Pivot for a pull link in a prosthetic hand. Two are used in each hand, so 400 a year.

- It is held in an aluminium plate, 5 mm thick, with a reamed 4 mm hole, and must neither turn nor creep out.
- The link, 4 mm thick with a 4 mm plain bush, swings next to the plate with 0.15 mm of play on either side.
- Behind the plate only 1.15 mm is free before a fixed wall.
- The link must come off for service without disturbing the pin.
- Pull across the pin, at the middle of the link: 550 N in every full grip, and 1.7 kN if the thumb is forced.
- Little grease, some sweat.

The pin is held at one end only, so bending decides. Its press seat ends 0.5 mm inside the plate, where the worst pull gives 1700 N × 2.65 mm / 6.2 mm³ = 730 MPa. 42CrMo4 at about 30 HRC yields near 750, so a severe blow may bend the pin slightly. It can be turned as bought, in one chucking.

A seat of 4.02 mm presses into the plate. Just inside the plate's face the pin drops to 3.98 mm, so that the bush runs freely on it.

The head rests against the back of the plate and stops the link's side from pulling the pin through. It is only 0.8 mm thick, which leaves 0.35 mm to the wall behind.

Beyond the link a 3.2 mm groove takes a standard snap-on clip. With the clip off, the link slides off the pin and the press fit stays untouched.

The model, in CadQuery:

```python
"""Link pin."""

import cadquery as cq

AXLE_PLAY = 0.02
PIN_PRESS = 0.02
END_PLAY = 0.15
LINK_CLIP = (3.2, 0.6)
CLIP_PLAY = 0.05
PLATE_THICK = 5
LINK_THICK = 4
LINK_PIN_D = 4
LINK_CLIP_Z = PLATE_THICK + LINK_THICK + 2 * END_PLAY


def turned(*outline):
    """Revolves an outline of (radius, z) about the z axis."""
    return cq.Workplane("XZ").polyline(outline).close().revolve(360, (0, 0), (0, 1))


def clip_end(radius, at, groove_d, clip):
    """The end of a pin's outline: the groove for a DIN 6799 clip, and a lead-in."""
    flank = at + clip + CLIP_PLAY
    return [(radius, at), (groove_d / 2, at), (groove_d / 2, flank), (radius, flank), (radius, flank + 1.1), (radius - 0.4, flank + 1.5), (0, flank + 1.5)]


r, seat = (LINK_PIN_D - AXLE_PLAY) / 2, (LINK_PIN_D + PIN_PRESS) / 2
pin = turned((0, -0.8), (2.75, -0.8), (2.75, 0), (seat, 0), (seat, PLATE_THICK - 0.5), (r, PLATE_THICK - 0.2),
             *clip_end(r, LINK_CLIP_Z, *LINK_CLIP))

result = pin
```
